If a robot's trolley runs past its outer limit, a rubber buffer catches it. This part holds that buffer.

- It stands on a 15 mm mild steel plate, to which it may be joined permanently.
- Buffer: 43 mm diameter, with an M8 stud 12 mm long. Its axis is level, 47.5 mm above the plate, and its whole back must be supported.
- Impact: 75 J within 18 mm of travel. Count on 8 kN at the peak, along the buffer's axis.
- Room: 57 mm to one side of the axis, where a tensioning block stands; 59 mm back from the buffer's seat, where a bracket begins.
- Dusty, indoor.
- 60 a year.

A short cantilever takes the blow, so what matters is its depth along the push. I saw a block from S235 flat bar: 30 mm deep, 50 mm wide and 70 mm high, welded to the plate all round its foot.

At the foot, 8 kN × 47.5 mm = 380 N m acts on a section modulus of 50 × 30² / 6 = 7,500 mm³. That is about 51 MPa, low enough for an occasional impact on a weld.

Width and height follow the buffer. Its edge reaches 21.5 mm to each side and 69 mm up, so the block backs all of it. The M8 thread goes right through the 30 mm, which is simpler to tap than a blind hole and leaves the 12 mm stud room.

A folded or built-up bracket would need more cuts and welds for the same stiffness.

CAD program (build123d, mm):

```python
"""Stop lug."""

from collections import namedtuple
from build123d import *

UP = (0, 0, 1)
PX = (1, 0, 0)
PY = (0, 1, 0)
ON_FLOOR = (Align.CENTER, Align.CENTER, Align.MIN)
Buffer, Lug = namedtuple("Buffer", "d h thread stud"), namedtuple("Lug", "t w h hole thread")
REACH_BUFFER = Buffer(43, 38, 8, 12)
OUTER_LUG = Lug(30, 50, 70, 47.5, REACH_BUFFER.thread)


def at(x=0.0, y=0.0, z=0.0, up=UP, along=None):
    """The place whose z axis is up and whose x axis is along."""
    return Location(Plane((x, y, z), x_dir=along or (PY if abs(up[0]) > 0.9 else PX), z_dir=up))


def bored(d, depth, places):
    with Locations(*places):
        Cylinder(d / 2, depth, align=(Align.CENTER, Align.CENTER, Align.MAX), mode=Mode.SUBTRACT)


size = OUTER_LUG

with BuildPart() as lug:
    Box(size.t, size.w, size.h, align=ON_FLOOR)
    bored(size.thread, size.t, [at(size.t / 2, 0, size.hole, PX)])

result = lug.part
```
